Four arms of a racing quadcopter, each lifting 12 N at 112.5 mm from the centre, are clamped from above by this plate, which also carries the electronics and the tail. From the frame's centre, x to the left and y to the tail, M3 screws come up from below at (±15.25, ±15.25) and (±20.5, 0) and must stay tight with the boards removed, while six 5 mm standoffs stand on the plate at (±15, ±28.5) and (±15, 78), screwed from below. An insulating sheet lies 2 mm above it, a capacitor is taped down at y = 37 to 47 and a 12 x 18 mm receiver at (-3, 59), and a loose key under the centre, 7.8 mm from centre to side, must stay trapped; 3,000 a year, as light as is sensible.

The screws under the boards need their own nuts, so that the frame holds together while the electronics are out. I press M3 nuts into 4.2 mm holes at those six places. Their heads stand 1.5 mm high, under the sheet at 2 mm. The standoffs are nuts in themselves and need only 3.2 mm clearance holes.

The plate is routed from 2.5 mm phenolic laminate. It is widest, 53 mm, over the arm roots, where it clamps, and narrows to 28 mm behind them, which is enough for capacitor and receiver. At the tail it widens again and leaves 2.4 mm of material beside the standoff holes.

Two windows save weight. The round one at the centre is 14 mm across, so the key still overlaps its edge by 0.8 mm. The other runs from y = 21 to y = 35, ahead of the capacitor's tape.

CAD program (FreeCAD, mm):

```python
"""Middle plate."""

import math
import FreeCAD as App
import Part
from FreeCAD import Vector

DECK_T = 2.5
M3_CLEAR = 3.2
PRESS_NUT_HOLE = 4.2
STACK_PITCH = 30.5  # the standard 30.5 x 30.5 flight stack
SIDE_SCREW_X = 20.5
POST_X, POST_Y, TAIL_Y = 15, 28.5, 78
STACK_AT = [(a * STACK_PITCH / 2, b * STACK_PITCH / 2) for b in (-1, 1) for a in (1, -1)]
SIDE_AT = [(SIDE_SCREW_X, 0), (-SIDE_SCREW_X, 0)]
POSTS_AT = [(a * POST_X, y) for y in (-POST_Y, POST_Y, TAIL_Y) for a in (1, -1)]
WAIST = [(20, -25, 4), (26.5, -17, 3), (25, -6, 30), (25, 6, 30), (26.5, 17, 3), (20, 25, 4)]
CENTRE_WINDOW_D = 14  # lightens the plate, and leaves its edge over the key's rim
MIDDLE_HALF = [(8, -27, 5), (12, -33, 3), (19.5, -33, 4), *WAIST, (19.5, 34, 6), (14, 45, 12), (14, 60, 12),
               (19, 69, 8), (19, 82.5, 4), (11, 82.5, 4), (7, 71, 5)]
MIDDLE_WINDOW = [(-8, 21, 3), (8, 21, 3), (7, 35, 3), (-7, 35, 3)]


def outline(corners):
    """A face from corners (x, y, radius), each rounded by a true arc."""
    ends = []
    for before, (x, y, radius), after in zip(corners[-1:] + corners[:-1], corners, corners[1:] + corners[:1]):
        corner = Vector(x, y, 0)
        a, b = ((Vector(p[0], p[1], 0) - corner).normalize() for p in (before, after))
        half = math.acos(max(-1, min(1, a.dot(b)))) / 2
        if not radius or half > 1.569:
            ends.append((corner, None, corner))
            continue
        reach = radius / math.tan(half)
        crown = corner + (a + b).normalize() * (radius / math.sin(half) - radius)
        ends.append((corner + a * reach, crown, corner + b * reach))
    edges = []
    for (start, crown, end), following in zip(ends, ends[1:] + ends[:1]):
        if crown is not None:
            edges.append(Part.Arc(start, crown, end).toShape())
        edges.append(Part.LineSegment(end, following[0]).toShape())
    return Part.Face(Part.Wire(edges))


def mirrored(corners):
    return [(-x, y, r) for x, y, r in reversed(corners)]


def whole(half):
    return outline(half + mirrored(half))


def hole(diameter, x, y):
    return Part.makeCylinder(diameter / 2, DECK_T, Vector(x, y, 0))


plate = whole(MIDDLE_HALF).extrude(Vector(0, 0, DECK_T))
cuts = [outline(MIDDLE_WINDOW).extrude(Vector(0, 0, DECK_T))]
cuts.append(hole(CENTRE_WINDOW_D, 0, 0))
cuts += [hole(M3_CLEAR, x, y) for x, y in POSTS_AT]
cuts += [hole(PRESS_NUT_HOLE, x, y) for x, y in STACK_AT + SIDE_AT]

result = plate.cut(cuts)
Part.show(result)
```
